- One of two upright plates that hang a small excavator's grab from the arm. Arm and link, 90 mm wide, sit between the pair.
- Foot: stands on a flat 12 mm steel deck, which is the datum. The two plates are 92 mm apart, face to face. Between them the grab's rotary union, a block 82 mm wide, is screwed to the deck, 5 mm from each plate. Beside each plate, on the same side, two M10 holes for the slewing ring come up through the deck, their edges 1.2 mm from the plate.
- Pins: two of 25 mm, 80 mm apart and 116 mm above the deck, square to the plate.
- Load along the arm's plane: 19 kN at each pin, up on one and down on the other.
- Load across it: the arm leans on one plate with 4.8 kN at pin height, while that plate also carries 30 kN up or down.
- Outdoors, in mud and rain.
- 800 a year.

The sideways lean sets the thickness. If one plate takes it alone, 4.8 kN x 116 mm bends the foot with 557 N m. At 134 mm wide and 10 mm thick the foot sees 249 MPa, plus 22 MPa from the 30 kN: safe in S355. At 8 mm the bending alone would reach 390 MPa and the plate would yield.

The foot holds this only if it is welded along both sides; a fillet on one side alone would tear open from its root. It takes a 5 mm fillet outside and a 4 mm one inside, where the union block leaves 5 mm. The inner one runs over the two M10 holes, so these must be drilled and tapped after welding. Each cuts into 9 mm of the fillet, which leaves 116 mm whole. With the two fillets taken as 10 mm apart, the bending pulls on the inner one with 480 N per mm and the 30 kN adds 120. On its throat of 2.8 mm that is 214 MPa, and a fillet on S355 may carry about 240.

The outline is the plainest that holds both pins: a 27 mm radius round each hole, and straight sides down to a foot of full width. That leaves 14.5 mm of steel beside each hole. The 19 kN presses on 25 x 10 mm, or 76 MPa.

Laser cutting gives the whole shape in one step, with the two holes at 22 mm; the model shows them finished. The 25 mm holes are finished only when both plates are welded to the deck, with drill and reamer passing through the pair, so that the pins line up.

The model, in build123d:

```python
"""Cheek, drawn lying flat: its foot is on y = 0, y is the height above the deck, and z runs through the thickness."""

import math
from build123d import *

def polar(r, angle, about=(0, 0)):
    return about[0] + r * math.cos(math.radians(angle)), about[1] + r * math.sin(math.radians(angle))


CHEEK_T = 10
CHEEK_R = 27
ARM_PIN_D, ARM_PIN_PITCH, ARM_PIN_UP = 25, 80, 116


def wrapped(*corners):
    """Sketch stretched anticlockwise round circles (x, y, r): r = 0 is a sharp corner, r < 0 a hollow."""
    corners = [(*c, 0)[:3] for c in corners]
    sides = []
    for (x0, y0, r0), (x1, y1, r1) in zip(corners, corners[1:] + corners[:1]):
        out = math.degrees(math.atan2(y1 - y0, x1 - x0) - math.acos((r0 - r1) / math.hypot(x1 - x0, y1 - y0)))
        sides.append((polar(r0, out, (x0, y0)), polar(r1, out, (x1, y1))))
    with BuildSketch() as sketch:
        with BuildLine():
            for (start, end), (onward, _) in zip(sides, sides[1:] + sides[:1]):
                side = Line(start, end)
                if math.dist(end, onward) > 1e-6:
                    TangentArc(end, onward, tangent=side % 1)
        make_face()
    return sketch.sketch


ARM_PIN_PLACES = [(way * ARM_PIN_PITCH / 2, ARM_PIN_UP) for way in (1, -1)]

half = ARM_PIN_PITCH / 2 + CHEEK_R
with BuildPart() as cheek:
    extrude(wrapped((-half, 0), (half, 0), *[(*at, CHEEK_R) for at in ARM_PIN_PLACES]), amount=CHEEK_T)
    with Locations(*ARM_PIN_PLACES):
        Hole(ARM_PIN_D / 2)

result = cheek.part
```
